At each end of an actuator's stroke something has to press a small limit switch. This piece travels with the nut and does that job, for 2,000 actuators a year.

- It is clamped between a bronze nut and the end of a 20 mm rod, whose flat face runs from 17 to 19.2 mm across. The nut has a 17 mm spigot, 1 mm long.
- The full thrust of 2,500 N passes through it.
- It moves inside a tube with a 26.4 mm bore, which may be 0.25 mm small. Two round ribs, 4.6 mm across, are centred 14.1 mm to either side of the axis.
- Below, the tube opens into a channel 13.6 mm wide, with a circuit board 19.8 mm under the axis. Small sensors on the board need about 1.5 mm.
- The switch plungers, 1.6 mm across, point along the stroke. They lie 16.9 mm below the axis, one 1.5 mm to the left and the other 1.5 mm to the right.
- It must meet both plungers head on, in grease, for the life of the drive.

A flat plate can do all of this, so it is laser cut from 1.2 mm stainless 304 and tumbled. Nothing needs coating, and the thickness stays exact between nut and rod. The thrust presses on the ring between 17.2 and 19.2 mm, about 57 mm², or 44 MPa.

The disc is 25.2 mm across, well clear of a tight bore. A tongue 8 mm wide reaches 17.8 mm below the axis. It covers both plungers, whose lower edges are at 17.7, and leaves 2 mm above the board for the sensors.

The hole is 17.2 mm, so the nut's spigot centres it but can't set its angle. Two notches of 2.8 mm radius round the tube's ribs do that: the plate can't turn far enough for the tongue to miss a plunger or touch the channel. The tongue's corners, at its tip and where it meets the disc, are rounded by 0.8 mm; the four at the mouths of the notches are only broken by the tumbling.

The model, in build123d:

```python
"""Striker."""

from build123d import *

RIB_AT = 14.1
RIB_GROOVE = 5.2
STRIKER_D = 25.2
STRIKER_T = 1.2
STRIKER_PLAY = 0.2
STRIKER_TONGUE = (8, 17.8)
ROD_THREAD = 17
RIBS = [(-RIB_AT, 0), (RIB_AT, 0)]


def corners_of(sketch):
    """Where the outline has a kink."""
    ends = [(edge.position_at(t), edge.tangent_at(t)) for edge in sketch.edges() for t in (0, 1)]
    ways = [(vertex, [way for at, way in ends if (at - Vector(vertex)).length < 0.001]) for vertex in sketch.vertices()]
    return [vertex for vertex, (a, b) in ways if abs(a.dot(b)) < 0.999]


with BuildPart() as striker:
    with BuildSketch() as outline:
        Circle(STRIKER_D / 2)
        Rectangle(*STRIKER_TONGUE, align=(Align.CENTER, Align.MAX))
        fillet(corners_of(outline), 0.8)
        Circle((ROD_THREAD + STRIKER_PLAY) / 2, mode=Mode.SUBTRACT)
        with Locations(*RIBS):
            Circle(RIB_GROOVE / 2 + STRIKER_PLAY, mode=Mode.SUBTRACT)  # the ribs keep its tongue in line with the plungers
    extrude(amount=STRIKER_T)

result = striker.part
```
